When a floor scrubber drives into its dock, a sprung finger presses on this pad and passes 20 A at 24 V. The pad looks out through a slot of 83 x 24 mm with round ends, in a plastic wall 3.3 mm thick, and rests on an insulating carrier whose face lies 0.1 mm behind the wall. It is held from behind at two points, 28 mm to each side of its middle, where the carrier has brass sleeves of 4.3 mm bore, counterbored 6 mm wide and 2 mm deep toward the pad, and is fed at one of them. Docking rubs it several times a day, and mop water and detergent reach it. The yearly need is 400.

The pad must conduct, take two M4 weld studs and survive rubbing in damp air. Brass C260 does the first two, and a nickel plating of 10 µm, applied once the studs are on, protects the face. The studs' threads are capped in the bath, since 10 µm would add 40 µm to their pitch diameter, and an M4 thread of class 6g has only 22 µm to spare for its nut.

Thickness follows from the wall. The carrier's face lies 3.4 mm behind the outside, so 4 mm brass stands 0.6 mm proud and the dock's finger meets metal before plastic. It also leaves enough stock for the studs' welds not to mark the front.

The outline is 82 x 23 mm with full round ends, half a millimetre clear of the slot all round, so the pad drops in without filing the painted edge. It is laser-cut from sheet and tumbled, which takes off the burr that would scrape the finger. The front has no holes or screw heads for the finger to catch on.

The part in CadQuery (millimetres):

```python
"""Lower contact."""

import cadquery as cq

CONTACT_SIZE = (82, 23)
CONTACT_T = 4


def make_lower_contact():
    return cq.Workplane("XY").slot2D(*CONTACT_SIZE).extrude(CONTACT_T)


result = make_lower_contact()
```
